- The free end wheel of a rubber track, on a 2.3 t firefighting robot.
- Datum: the wheel's axis, 135 mm above the ground, and the belt's middle plane.
- Belt: 30 mm from running face to tread. Inside it has two rows of guide lugs, 16 mm high, 15 to 31 mm on either side of the middle plane.
- Two 6205 bearings (25 × 52 × 15) lie 28 to 43 mm from the middle plane; a 35 × 52 × 7 shaft seal fits outside each, at 44 to 51 mm.
- The yoke's arms have their inner faces at ±54 mm.
- The yoke's back joins the arms 109 mm from the wheel's axis, on the sprocket's side. From it the recoil spring's washer, 60 mm across, and the head of its M16 screw stand out toward the wheel, on the middle plane and level with the axis. The head ends 91 mm from the axis, and 81 mm when the wheel recoils by its full 10 mm.
- Radial load from the belt: 7.5 kN at rated pull, 12.1 kN at peak, 17.4 kN in a shock. Speed about 200 rpm.
- Mud, grit and water; greased for life.
- 80 a year.

The belt should just reach the ground under the wheel, so the running radius is 135 - 30 = 105 mm.

The lugs need a way through. Two treads start 34 mm from the middle, 3 mm outside the lugs, and end at 51 mm, flush with the seals and 3 mm off the yoke. Between them the wheel is turned down to 100 mm diameter. The lugs reach in only to a radius of 89 mm, but in a recoil the screw's head comes within 81 mm of the axis; the groove clears it by 31 mm. The groove takes out 14 kg in all, 9 kg of that below the lugs, and leaves a 12 kg wheel.

It is turned from C45 bar, which stands grit better than mild steel; 80 a year don't pay for a casting pattern. Each end has one 52 mm seat, bored 0.02 mm under size, for bearing and seal together. A shoulder stops the outer ring, and a recess inside it keeps clear of the inner ring. The bore between is 35 mm, with room for grease. The outside is painted.

CAD program (FreeCAD, mm):

```python
"""Idler."""

import FreeCAD as App
import Part
from FreeCAD import Vector

WHEEL_GAP = 34
IDLER_R = 105
IDLER_WAIST = 50
IDLER_HALF = 54
BEARING_D = 52
BEARING_WIDTH = 15
SEAL_ROOM = 8
SPACER = 10
END_PLAY = 1


def turned(section):
    """Revolves a section of (radius, z) about z."""
    points = [Vector(r, 0, z) for r, z in section]
    face = Part.Face(Part.makePolygon(points + points[:1]))
    return face.revolve(Vector(0, 0, 0), Vector(0, 0, 1), 360)


IDLER_HUB = IDLER_HALF - END_PLAY - SPACER + SEAL_ROOM


def wheel_section(r, waist, hub):
    """Twin treads that run beside the track's lugs and windows, with a seat for a 6205 bearing and its seal at each end, M7.
    The room between the seals is packed with water-resistant grease for life."""
    seat, floor = BEARING_D / 2 - 0.01, hub - SEAL_ROOM - BEARING_WIDTH
    half = [(waist, WHEEL_GAP), (r - 1, WHEEL_GAP), (r, WHEEL_GAP + 1), (r, hub - 1), (r - 1, hub), (seat + 0.5, hub), (seat, hub - 0.5), (seat, floor), (21, floor), (21, floor - 2), (17.5, floor - 2)]
    return [*half, *((u, -v) for u, v in reversed(half))]


IDLER = wheel_section(IDLER_R, IDLER_WAIST, IDLER_HUB)

result = turned(IDLER)
Part.show(result)
```
